A servo motor hangs on its machine by this piece, which also carries the front bearing. From the mounting face, the machine takes a pilot of 95 h7, 3 mm high, and four M8 screws on the diagonals of a 130 mm circle, on a 110 mm square. Behind it, at 10.5 mm, lies the end of the motor's housing, with a 97 H7 bore and four M5 threads on a 109 mm circle, 9 degrees off the diagonals, clockwise as seen from the machine; nothing may stand out of the mounting face there. The housing's section is a cross, 110 mm over arms 72 mm wide, with grooves up to 3 mm deep in its faces; its hollow corners leave room for the M8 screws. A shaft seal, 40 mm across, sits from 1 to 8 mm and a 52 x 15 mm ball bearing from 10 to 25 mm, clamped from behind by a cap with four M3 screws on a 58 mm circle. Between seal and bearing the shaft carries a circlip, 33 mm across, which goes on from the front before the seal. The bearing brings 880 N radially and up to 385 N axially. The joint to the housing must meet IP65, and 20,000 are needed a year.

Ribs, bosses and pockets in one piece, 20,000 times a year, call for die casting in A380. The casting is powder coated first and turned afterwards, so mounting face, pilot and seats stay bare and true.

The bearing boss stands on a dished web, stiffened by eight ribs. The four lugs for the M3 threads stand between them. The bearing seat ends 0.2 mm short of the ring, so that the cap presses on the ring and not on the boss. A shoulder of 37 mm bore parts bearing and seal.

The spigot is 96.96 mm across and 6.5 mm long. Its groove squeezes a 2 mm O-ring to 1.5 mm. The M5 heads are 5 mm high and lie in counterbores of 5.5 mm, below the mounting face. Between the screws the thick flange is cored out from behind, down to a 3.5 mm floor, where the housing covers the hollows.

The part in build123d (millimetres):

```python
"""Front shield."""

import functools
import math
from build123d import *

FRAME = 110
FLANGE_T = 10.5
FLANGE_CORNER = 6
PILOT_D, PILOT_H = 95, 3
RECESS_D, RECESS_DEPTH = 84, 3
MOUNT_PCD, MOUNT_HOLE, MOUNT_ANGLE = 130, 9, 45
TIE_PCD, TIE_ANGLE = 109, 54  # the screws that hold the shields to the housing
TIE_SINK_D, TIE_SINK = 9, 5.5
STOCK = 0.5  # machining stock on cast faces
DRAFT = 1
CAST_ROUND, ROOT_ROUND = 1.5, 0.8
LEAD = 0.5  # lead-in chamfers
PILOT_PLAY = 0.04
TAP_DRILL = {3: 2.5, 4: 3.3, 5: 4.2, 6: 5}
CLEARANCE = {3: 3.4, 4: 4.5, 5: 5.5}
DRILL_POINT = 140
FRONT_SEAT_D = 97
SPIGOT_L, SPIGOT_BORE = 6.5, 88
RING_GROOVE_AT, RING_GROOVE_W, RING_GROOVE_DEPTH = 1.5, 2.65, 1.5
RIB_T = 3
SEAL_OD = 40
SEAL_W = 7
SEAL_X = 1
SEAL_STOP_D = 37
FRONT_BEARING = (25, 52, 15, 33.6, 7.9)  # bore, outside, width, inner ring, balls
FRONT_BEARING_X = 10
FRONT_BEARING_END = FRONT_BEARING_X + FRONT_BEARING[2]
OUTER_RING_TIGHT, OUTER_RING_PROUD = 0.01, 0.2  # the seat is M6, and the ring stands out of it, so that the cap bears on the ring
FRONT_BOSS_D, FRONT_WEB_X = 60, 7
FRONT_BOSS_END = FRONT_BEARING_END - OUTER_RING_PROUD
RETAINER_PCD, RETAINER_LUG_D, RETAINER_THREAD, RETAINER_DRILL = 58, 6.5, 8.5, 10  # the lugs stand between the ribs
FRONT_RIBS, FRONT_RIB_END = 8, 15
POCKET_PCD, POCKET_ANGLE, POCKET_D, POCKET_FLOOR = 111, 33, 10, 3.5  # core out the flange from behind
TROUGH_PCD, TROUGH_W, TROUGH_ARC = 103, 3, 70
ON_BASE = (Align.CENTER, Align.CENTER, Align.MIN)
HANGING = (Align.CENTER, Align.CENTER, Align.MAX)


def slope(height, degrees):
    return height * math.tan(math.radians(degrees))


def outline(points, plane=Plane.XY):
    """A closed outline; a third number at a corner is its radius."""
    with BuildSketch() as sketch:
        with BuildLine():
            Polyline(*[p[:2] for p in points], close=True)
        make_face()
        for x, y, radius in [p for p in points if len(p) == 3]:
            fillet(sketch.vertices().sort_by_distance((x, y, 0))[0], radius)
    return plane * sketch.sketch


def half_section(points):
    return outline(points, Plane.XZ)


def waste(contour, z):
    """What the lathe takes off: all between a contour and the plane z."""
    return half_section([*contour, (contour[-1][0], z), (contour[0][0], z)])


def band(inner, outer, start, end):
    return half_section([(inner, start), (outer, start), (outer, end), (inner, end)])


@functools.cache
def tapped_hole(size, thread, drilled, mouth=0):
    """A blind tapped hole from z = 0 down, with the drill's point and, at a shaft's end, a 60 degree centre."""
    core = TAP_DRILL[size] / 2
    top = [(mouth / 2, 0), (size / 2, -slope((mouth - size) / 2, 60))] if mouth else [(size / 2, 0)]
    with BuildPart() as hole:
        revolve(half_section([(0, 0), *top, (size / 2, -thread), (core, -thread), (core, -drilled), (0, -drilled - slope(core, 90 - DRILL_POINT / 2))]), Axis.Z)
    return hole.part


def circles(builder, radius, z):
    return [edge for edge in builder.edges().filter_by(GeomType.CIRCLE) if abs(edge.radius - radius) + abs(edge.arc_center.Z - z) < 0.01]


def spigot(seat_d, face, way):
    """The contour of a shield's spigot, from its end to the face that meets the housing."""
    r, end = (seat_d - PILOT_PLAY) / 2, face + way * SPIGOT_L
    return [(SPIGOT_BORE / 2 - 1, end), (r - LEAD, end), (r, end - way * LEAD), (r, face), (SWING, face)]


def ring_groove(seat_d, face, way):
    """The floor's radius and both flanks of the O-ring groove in a spigot."""
    return (seat_d / 2 - RING_GROOVE_DEPTH, *sorted((face + way * RING_GROOVE_AT, face + way * (RING_GROOVE_AT + RING_GROOVE_W))))


SWING = FRAME / math.sqrt(2)  # the radius that clears a flange's corners
FRONT_FACE = [(RECESS_D / 2 - 1, -PILOT_H), (PILOT_D / 2 - LEAD, -PILOT_H), (PILOT_D / 2, LEAD - PILOT_H), (PILOT_D / 2, 0), (SWING, 0)]
SEAL_SEAT = [(SEAL_OD / 2 + 0.7, SEAL_X - 0.5), (SEAL_OD / 2, SEAL_X + 0.7), (SEAL_OD / 2, SEAL_X + SEAL_W), (SEAL_STOP_D / 2 - 1, SEAL_X + SEAL_W)]
OUTER_RING_SEAT_R = (FRONT_BEARING[1] - OUTER_RING_TIGHT) / 2
FRONT_BEARING_SEAT = [((RETAINER_PCD + RETAINER_LUG_D) / 2 + 1, FRONT_BOSS_END), (OUTER_RING_SEAT_R + LEAD, FRONT_BOSS_END), (OUTER_RING_SEAT_R, FRONT_BOSS_END - LEAD),
                      (OUTER_RING_SEAT_R, FRONT_BEARING_X), (SEAL_STOP_D / 2, FRONT_BEARING_X), (SEAL_STOP_D / 2, SEAL_X + SEAL_W - 1)]
FRONT_SPIGOT = spigot(FRONT_SEAT_D, FLANGE_T, 1)
FRONT_RING_GROOVE = ring_groove(FRONT_SEAT_D, FLANGE_T, 1)


@functools.cache
def flange_pockets():
    """Between the shield screws the flange is hollow from behind, where the housing covers it."""
    depth = FLANGE_T + STOCK - POCKET_FLOOR
    with BuildPart() as pockets:
        with BuildSketch(Plane.XY.offset(FLANGE_T + STOCK)):
            with PolarLocations(0, 4):
                SlotArc(Edge.make_circle(TROUGH_PCD / 2, start_angle=TIE_ANGLE + (90 - TROUGH_ARC) / 2, end_angle=TIE_ANGLE + (90 + TROUGH_ARC) / 2), TROUGH_W)
        extrude(amount=-depth, taper=3.5)
        with Locations((0, 0, POCKET_FLOOR)):
            with PolarLocations(POCKET_PCD / 2, 4, POCKET_ANGLE):
                Cone(POCKET_D / 2 - 0.45, POCKET_D / 2, depth, align=ON_BASE)
        fillet(pockets.edges().group_by(Axis.Z)[0], ROOT_ROUND)
    return pockets.part


@functools.cache
def front_shield_casting():
    back, spigot_end, boss_end, nose = FLANGE_T + STOCK, FLANGE_T + SPIGOT_L + STOCK, FRONT_BOSS_END + STOCK, -PILOT_H - STOCK
    pilot, register, seat = PILOT_D / 2 + STOCK, FRONT_SEAT_D / 2 + STOCK, FRONT_BEARING[1] / 2 - 0.25
    seal, stop, seal_floor, seat_floor = SEAL_OD / 2 - 0.3, SEAL_STOP_D / 2 - 0.4, SEAL_X + SEAL_W - STOCK, FRONT_BEARING_X + STOCK
    with BuildPart() as casting:
        with BuildSketch(Plane.XY.offset(back)):
            RectangleRounded(FRAME, FRAME, FLANGE_CORNER)
            Circle(PILOT_D / 2 - 1, mode=Mode.SUBTRACT)
        extrude(amount=-FLANGE_T - 2 * STOCK, taper=DRAFT)
        revolve(half_section([  # pilot, dished web, bearing boss and spigot
            (seal, SEAL_X), (seal + 2, SEAL_X), (RECESS_D / 2 - 0.5, RECESS_DEPTH, CAST_ROUND), (RECESS_D / 2, nose), (pilot - 0.1, nose), (pilot + 0.1, -STOCK),
            (register + 0.1, back), (register - 0.1, spigot_end), (SPIGOT_BORE / 2 + slope(spigot_end - FRONT_WEB_X, 3), spigot_end),
            (SPIGOT_BORE / 2, FRONT_WEB_X, CAST_ROUND), (FRONT_BOSS_D / 2 + slope(boss_end - FRONT_WEB_X, 2), FRONT_WEB_X, CAST_ROUND), (FRONT_BOSS_D / 2, boss_end),
            (seat, boss_end), (seat - slope(boss_end - seat_floor, 2), seat_floor, ROOT_ROUND), (stop, seat_floor), (stop - 0.3, seal_floor),
            (seal - slope(seal_floor - SEAL_X, 4), seal_floor, ROOT_ROUND)]), Axis.Z)
        fillet(circles(casting, pilot + 0.1, -STOCK), ROOT_ROUND)
        with Locations((0, 0, FRONT_WEB_X - 1)):  # lugs for the bearing cap's screws
            with PolarLocations(RETAINER_PCD / 2, 4):
                Cone(RETAINER_LUG_D / 2 + slope(boss_end - FRONT_WEB_X, 2), RETAINER_LUG_D / 2, boss_end - FRONT_WEB_X + 1, align=ON_BASE)
        fillet(casting.edges(Select.NEW).filter_by(lambda edge: edge.bounding_box().min.Z < boss_end - 1), ROOT_ROUND)
        with BuildSketch(Plane.XY.offset(FRONT_WEB_X - 1)):  # ribs
            with PolarLocations((FRONT_BOSS_D + SPIGOT_BORE) / 4, FRONT_RIBS, 180 / FRONT_RIBS):
                Rectangle((SPIGOT_BORE - FRONT_BOSS_D) / 2 + 3, RIB_T + 0.5)
        extrude(amount=FRONT_RIB_END - FRONT_WEB_X + 1, taper=3)
        fillet(casting.edges(Select.NEW), ROOT_ROUND)
        with Locations((0, 0, back)):
            with PolarLocations(MOUNT_PCD / 2, 4, MOUNT_ANGLE):  # cored, then drilled
                Cone(MOUNT_HOLE / 2 - 0.9, MOUNT_HOLE / 2 - 0.3, FLANGE_T + 2 * STOCK, align=HANGING, mode=Mode.SUBTRACT)
        add(flange_pockets(), mode=Mode.SUBTRACT)
        with Locations((0, 0, -STOCK)):
            with PolarLocations(TIE_PCD / 2, 4, TIE_ANGLE):
                Cone(TIE_SINK_D / 2 - 0.3, TIE_SINK_D / 2 - 0.75, TIE_SINK, align=ON_BASE, mode=Mode.SUBTRACT)
    return casting.part


with BuildPart() as shield:
    add(front_shield_casting())
    revolve(waste(FRONT_FACE, -10), Axis.Z, mode=Mode.SUBTRACT)
    revolve(waste(SEAL_SEAT, -10), Axis.Z, mode=Mode.SUBTRACT)
    revolve(waste(FRONT_SPIGOT, 40), Axis.Z, mode=Mode.SUBTRACT)
    revolve(waste([*FRONT_BEARING_SEAT, (0, FRONT_BEARING_SEAT[-1][1])], 40), Axis.Z, mode=Mode.SUBTRACT)
    revolve(band(FRONT_RING_GROOVE[0], FRAME / 2, *FRONT_RING_GROOVE[1:]), Axis.Z, mode=Mode.SUBTRACT)
    with Locations((0, 0, FRONT_BOSS_END)):
        with PolarLocations(RETAINER_PCD / 2, 4):
            add(tapped_hole(3, RETAINER_THREAD, RETAINER_DRILL), mode=Mode.SUBTRACT)
    with PolarLocations(MOUNT_PCD / 2, 4, MOUNT_ANGLE):
        Hole(MOUNT_HOLE / 2)
    with PolarLocations(TIE_PCD / 2, 4, TIE_ANGLE):
        Hole(CLEARANCE[5] / 2)
        Cylinder(TIE_SINK_D / 2, TIE_SINK, align=ON_BASE, mode=Mode.SUBTRACT)

result = shield.part
```
